Toothed lever that multiplies a small push into pointer rotation. Datum: its own axis, at the zero reading, angles anticlockwise from the right.
- Seat: an arbor with a 2.38 mm seat against a 3.6 mm collar, swaged over in front.
- Drives a 10-tooth pinion, module 0.3, 20 degrees, profile shift +0.4, at 16.5 mm and 150 degrees. The pinion must turn 258 degrees for 25.8 degrees here.
- A link's rivet, with a 1.0 mm neck, is staked at 4.5 mm radius and 2 degrees. It pushes the lever clockwise with 0.07 N.
- The span must be adjustable by about 10% either way, by bending.
- Neighbours: a 3 mm pillar at (-0.8, 7.25) mm, and a fixed tongue 1.4 mm in front of the collar.
- Need: 50,000 a year.

A ratio of ten to a 10-tooth pinion means teeth from a 100-tooth wheel. The swing uses about 7 of them. I cut 13, so nearly three remain at each end for adjustment. Their profile shift is -0.4, to match the pinion's and keep the 16.5 mm centres.

The push is tiny, so the lever is 0.6 mm brass, which passes 0.8 mm behind the tongue. A 2.2 mm arm joins the eye to a rim 2.4 mm deep, and the pillar stands in the open space beside the arm.

Between eye and rivet the tail runs round a U-shaped loop, 1.2 mm wide. Opening or closing it changes the 4.5 mm radius, and so the span.

The blank is stamped with stock on the rim and its hole is reamed to 2.4 mm. The teeth are then hobbed from that hole, so they run true to it.

The model, in build123d:

```python
"""Sector, drawn from the front with its arm along +x and its rear face, which meets the collar, at z = 0.
At the zero reading it is turned anticlockwise by SECTOR_ANGLE, 162.6 degrees."""

from math import acos, cos, degrees, radians, sin, tan
from build123d import *

MODULE = 0.3
WHEEL_TEETH = 100
SECTOR_TEETH = 13
PRESSURE_ANGLE = 20
SHIFT = 0.4
SECTOR_BACKLASH = 0.06
LEVER_T = 0.6
ARBOR_ANGLE = -30
SECTOR_HOLE = 2.4
SECTOR_EYE, SECTOR_ARM, SECTOR_RIM = 4.5, 2.2, 2.4
TAIL_R, TAIL_ANGLE, TAIL_EYE, LOOP_W, LOOP_DROP = 4.5, 2, 3.2, 1.2, 3
RIVET_HOLE = 1.1


def radial(r, angle):
    return Vector(r * cos(radians(angle)), r * sin(radians(angle)))


SECTOR_ANGLE = ARBOR_ANGLE + 180 + 3.5 * 360 / WHEEL_TEETH  # half its swing off the line of centres


def wedge(r, angle):
    """A slice of a disc, centred on +x."""
    with BuildSketch() as outline:
        with BuildLine():
            arc = CenterArc((0, 0), r, -angle / 2, angle)
            Polyline(arc @ 1, (0, 0), arc @ 0)
        make_face()
    return outline.sketch


def tip_radius(teeth, shift):
    return MODULE * (teeth / 2 + 1 + shift)


def gear(teeth, shift, backlash, count):
    """A root disc with count involute teeth, the middle one on +x."""
    pitch, tip, alpha = MODULE * teeth / 2, tip_radius(teeth, shift), radians(PRESSURE_ANGLE)
    base, root = pitch * cos(alpha), tip - 2.25 * MODULE
    half = 90 / teeth + degrees((shift * MODULE * tan(alpha) - backlash / 2) / pitch + tan(alpha) - alpha)
    radii = [max(base, root) + (tip - max(base, root)) * k / 4 for k in range(5)]
    flank = [(r, half - degrees(tan(acos(base / r)) - acos(base / r))) for r in radii]
    with BuildSketch() as tooth:
        with BuildLine():
            right, left = Spline([radial(r, -a) for r, a in flank]), Spline([radial(r, a) for r, a in flank])
            ThreePointArc(right @ 1, (tip, 0), left @ 1)
            Polyline(left @ 0, (0, 0), right @ 0)
        make_face()
    with BuildSketch() as wheel:
        Circle(root)
        with PolarLocations(0, count, -(count // 2) * 360 / teeth, count * 360 / teeth):
            add(tooth.sketch)
    return wheel.sketch


def sector_outline(stock=0):
    """Eye, arm, rim and tail; bending the tail's loop sets the span."""
    tip, span = tip_radius(WHEEL_TEETH, -SHIFT), SECTOR_TEETH * 360 / WHEEL_TEETH
    with BuildSketch() as tail:
        with Locations((TAIL_R / 2, 0)):
            SlotCenterToCenter(2 * LOOP_DROP, TAIL_R + LOOP_W, rotation=90)
            SlotCenterToCenter(2 * LOOP_DROP, TAIL_R - LOOP_W, rotation=90, mode=Mode.SUBTRACT)
        split(bisect_by=Plane.XZ)
        with Locations((TAIL_R, 0)):
            Circle(TAIL_EYE / 2)
    with BuildSketch() as outline:
        add(wedge(tip + stock, span))
        Circle(tip - SECTOR_RIM, mode=Mode.SUBTRACT)
        Rectangle(tip - SECTOR_RIM / 2, SECTOR_ARM, align=(Align.MIN, Align.CENTER))
        Circle(SECTOR_EYE / 2)
        add(tail.sketch, rotation=TAIL_ANGLE - SECTOR_ANGLE)
    return outline.sketch


with BuildPart() as sector:
    with BuildSketch():
        add(sector_outline(MODULE))
        add(gear(WHEEL_TEETH, -SHIFT, SECTOR_BACKLASH, SECTOR_TEETH), mode=Mode.INTERSECT)
        Circle(SECTOR_HOLE / 2, mode=Mode.SUBTRACT)
        with Locations(radial(TAIL_R, TAIL_ANGLE - SECTOR_ANGLE)):
            Circle(RIVET_HOLE / 2, mode=Mode.SUBTRACT)
    extrude(amount=LEVER_T)

result = sector.part
```
